A hollow needle seals on a small plastic insert, and liquid at 340 bar passes on into a capillary. This body joins the two. Datum: top face of its mounting shelf, z up, mm.
- Shelf: aluminium, 5.5 thick, tapped M10 x 1; an open spanner reaches in from one side above it.
- Below: a 10-32 UNF coned port for 1/16 inch tube, standard depth 10, with its mouth level with the shelf's underside.
- Insert: 3.96 across and 3 high, bore 0.5, with a sealing pad 2.5 across underneath. Its top must lie at z 8.3.
- A screw cap, M8 x 0.5, with its lower edge at z 3.4, clamps the insert and must bear on nothing else.
- The needle presses with up to 45 N.
- Aqueous and organic solvents; little dead volume.
- 800 a year.

Pressure and solvents call for stainless 316. The body is turned from hexagon bar: first the lower thread and the port, then, in soft jaws, the cap's thread and the pocket.

The hexagon is 12 across flats and 3 high. It rests on the shelf, and its top stays 0.4 below the cap, so all clamping force goes into the insert.

The insert's height puts the pocket's floor at z 5.3. The port starts at -5.5 and is 10 deep, so it ends at 4.5. That leaves a web of 0.8, pierced by a 0.6 hole that keeps the dead volume small. If the needle's full 45 N sheared the web over the port's 1.65 pilot, it would see 45/(π × 1.65 × 0.8) = 11 MPa.

The pocket is 4 across and 1.7 deep; the insert stands out by 1.3, where the cap grips it. Both threads have a 1.5 relief at the hexagon, where the threading tool runs out.

The part in OpenSCAD (millimetres):

```openscad
// Seat. The capillary's port lies below, the seal's pocket above.

$fn = 96;

PORT_D = 4.83;
PORT_DRILL = 4.1;
PORT_THREAD = 5;
PORT_DEPTH = 10;
CONE_D = 3.3;
CONE_END = 2;
CONE_ANGLE = 40;
CONE_DEPTH = 6.2;
PORT_PILOT = 1.65;
SEAT_D = 10;
SEAT_L = 5.5;
SEAT_HEAD = [12, 3];
CAP_THREAD = 8;
SEAT_RELIEF = 1.5;
SEAT_TOP = 7;
SEAL_D = 4;
SEAL_Z = [5.3, 8.3];
SEAT_WEB = 0.6;
eps = 0.01;

flats = SEAT_HEAD[0];
high = SEAT_HEAD[1];

module hexagon(flats) {
    circle(d = flats / cos(30), $fn = 6);
}

// The radius and the depth at which a port's cone has come down to this diameter.
function ferrule_cone(d) = [d / 2, CONE_DEPTH + (CONE_D - d) / 2 / tan(CONE_ANGLE / 2)];

// A port along z: the thread, the cone that closes the ferrule on the tube, and the pilot on whose floor the tube ends.
module capillary_port() {
    rotate_extrude()
        polygon([
            [0, -eps],
            [PORT_D / 2, -eps],
            [PORT_D / 2, PORT_THREAD],
            [PORT_DRILL / 2, PORT_THREAD],
            [PORT_DRILL / 2, CONE_DEPTH],
            ferrule_cone(CONE_D),
            ferrule_cone(CONE_END),
            [PORT_PILOT / 2, ferrule_cone(CONE_END)[1]],
            [PORT_PILOT / 2, PORT_DEPTH],
            [0, PORT_DEPTH]
        ]);
}

// A threaded shank from its shoulder to its end, with the undercut and the lead-in.
module fine_thread(d, root, end, relief) {
    way = sign(end - root);
    r = d / 2;
    rotate_extrude()
        polygon([
            [0, root - way * eps],
            [r - 0.4 * relief, root - way * eps],
            [r - 0.4 * relief, root + way * relief],
            [r, root + way * relief],
            [r, end - way * 0.35 * relief],
            [r - 0.35 * relief, end],
            [0, end]
        ]);
}

difference() {
    union() {
        linear_extrude(high) hexagon(flats);
        fine_thread(SEAT_D, 0, -SEAT_L, SEAT_RELIEF);
        fine_thread(CAP_THREAD, high, SEAT_TOP, SEAT_RELIEF);
    }
    translate([0, 0, -SEAT_L]) capillary_port();
    translate([0, 0, SEAL_Z[0]]) cylinder(d = SEAL_D, h = SEAT_TOP - SEAL_Z[0] + eps);
    translate([0, 0, -SEAT_L - eps]) cylinder(d = SEAT_WEB, h = SEAT_L + SEAT_TOP + 2 * eps);
}
```
